- Takes the thrust of a track's recoil springs into the side frame.
- Datum: spring axis, at the plate's front face.
- Frame: inside width 254 mm, roof 122 mm above the axis, inside bend radius 18 mm. It is open below.
- A spring block 150 mm across bears on the front face. Its pilot is 69 mm in diameter and 25 mm long.
- On assembly from the front, a nut 55 mm across flats must pass through.
- Thrust: 90 kN rearward at full recoil.
- A track roller turns 62 mm ahead and 132 mm below. Its radius is 46 mm up to 20 mm from the middle, 60 mm from 32 mm on, and 72 mm at its flanges, 65 mm out.
- Surroundings: mud and stones.
- Quantity: 300 a year.

The plate must back the whole block and reach both walls. I laser-cut it from 25 mm S355, which matches the pilot's length. It is 254 mm wide, with its top corners cut off by 22 mm to clear the frame's bends.

The main edge ends 53 mm below the axis. On its own that would leave 18 mm of plate under the hole and let the 75 mm radius block overhang. A lobe of 90 mm radius therefore backs the block all round, blended in with 25 mm radii. It still clears the roller by about 18 mm.

The 70 mm hole centres the pilot and passes the nut, which is 63.5 mm across its corners. Walls and roof give 516 mm of weld line, so 90 kN makes 174 N/mm on average. The thrust acts 64 mm below the centre of that line, though, which raises the load to about 540 N/mm at the lower ends of the wall welds. Two 6 mm fillets, one on each face, have 8.4 mm of throat together and take that at 65 N/mm². Two 50 mm lightening holes lie just outside the block's edge. Bending round the centre hole is still to be tested.

The model, in FreeCAD:

```python
"""Spring bulkhead."""

import math

import FreeCAD as App
import Part
from FreeCAD import Vector

IDLER_Z = 282
BEAM_W = 270
BEAM_T = 8
BEAM_TOP = 412
WALL_S = BEAM_W / 2 - BEAM_T
RIB_H = 175
RIB_CORNER = 22
SPRING_WALL_T, SPRING_WALL_HOLE, LIGHT_HOLE, LIGHT_HOLE_AT = 25, 70, 50, 72
SPRING_WALL_LOBE_R, SPRING_WALL_BLEND = 90, 25  # backs the whole spring block and carries the recoil round the hole
WAYS = (1, -1)


def rib_outline(height=RIB_H):
    """Fits inside the beam, clear of its bends; the origin is on the spring axis."""
    top = BEAM_TOP - BEAM_T - IDLER_Z
    points = [
        Vector(-WALL_S, top - height, 0),
        Vector(WALL_S, top - height, 0),
        Vector(WALL_S, top - RIB_CORNER, 0),
        Vector(WALL_S - RIB_CORNER, top, 0),
        Vector(-WALL_S + RIB_CORNER, top, 0),
        Vector(-WALL_S, top - RIB_CORNER, 0),
    ]
    return Part.Face(Part.makePolygon(points + points[:1]))


plate = rib_outline().extrude(Vector(0, 0, SPRING_WALL_T))
plate = plate.fuse(Part.makeCylinder(SPRING_WALL_LOBE_R, SPRING_WALL_T)).removeSplitter()

# the upright edges where the lobe meets the bottom of the rib
corners = [
    e for e in plate.Edges
    if abs(e.CenterOfMass.z - SPRING_WALL_T / 2) < 0.01
    and abs(math.hypot(e.CenterOfMass.x, e.CenterOfMass.y) - SPRING_WALL_LOBE_R) < 0.01
]
plate = plate.makeFillet(SPRING_WALL_BLEND, corners)

holes = [Part.makeCylinder(SPRING_WALL_HOLE / 2, SPRING_WALL_T + 2, Vector(0, 0, -1))]
for way in WAYS:
    holes.append(Part.makeCylinder(LIGHT_HOLE / 2, SPRING_WALL_T + 2, Vector(way * LIGHT_HOLE_AT, LIGHT_HOLE_AT, -1)))
plate = plate.cut(holes)

result = plate
Part.show(result)
```
